A benchtop analyser has a removable cover that stands on the edge of a shallow steel base pan. This part backs the seam at the front and takes the cover's two front screws.

- Datum, mm: x=0 middle, y=0 front face, z=0 bench.
- Pan walls end at z=50, where the cover begins. Both are 1.5 thick, with the same inner faces: front y=1.5; 45° chamfers from x=±179.4, y=1.5 to x=±223.5, y=45.6; sides x=±223.5.
- The pan's floor bend ends at z=28.
- The cover is lowered from above, and its sides must slide freely.
- M4 screws enter from each side at y=65, z=61, and are undone for service.
- The cover's weight rests on the pan, not on this part.
- Two posts inside reach forward to y=12.
- Wiped with bleach, at 15 to 30 °C.
- 150 a year.

Two walls that meet edge to edge need a strip behind both. I use 1.5 mm steel DC01, laser cut and bent, because it can be spot-welded to the steel pan and powder coated with it.

The strip is 40 mm high, from z=32 to 72. It laps 18 mm of the pan and 22 mm of the cover, and starts 4 mm above the floor bend.

Its front and chamfers lie flat on the pan's inner faces, which closes the seam and gives the welds contact. The two side legs stand at x=±223, 0.5 mm inside the walls, so that the cover can slide past. They run back to y=78, 13 mm beyond the screws.

A thread cut in this sheet would have only 1.5 / 0.7 = 2 turns of M4. Each leg therefore has a 5.4 mm hole for a pressed-in clinch nut.

The part in CadQuery (millimetres):

```python
"""Plinth rim. It laps inside the shell's front"""

import math
import cadquery as cq

HALF, CHAMFER = 225, 45
FRONT = HALF - CHAMFER
SKIN = 1.5  # steel covers
INNER = HALF - SKIN
RIM_Y = 78
RIM_Z = (32, 72)
SIDE_X = INNER - 0.5
CLINCH_D = 5.4
SHELL_SCREW = (65, 61)  # y, z

MITRE = math.tan(math.radians(22.5))
corner = FRONT - SKIN * MITRE


def prism(inset):
    """The space within the rim's outer face, drawn in by inset, with rounded bends."""
    path = [
        (corner - inset * MITRE, SKIN + inset),
        (SIDE_X - inset, SKIN + SIDE_X - corner + inset * MITRE),
        (SIDE_X - inset, RIM_Y),
    ]
    return (
        cq.Workplane("XY", origin=(0, 0, RIM_Z[0]))
        .polyline(path + [(-x, y) for x, y in reversed(path)])
        .close()
        .extrude(RIM_Z[1] - RIM_Z[0])
        .edges("|Z and (not >Y)")
        .fillet(2 * SKIN - inset)
    )


rim = prism(0).cut(prism(SKIN))

# clinch nut holes through both sides
holes = (
    cq.Workplane("YZ")
    .pushPoints([SHELL_SCREW])
    .circle(CLINCH_D / 2)
    .extrude(HALF, both=True)
)

result = rim.cut(holes)
```
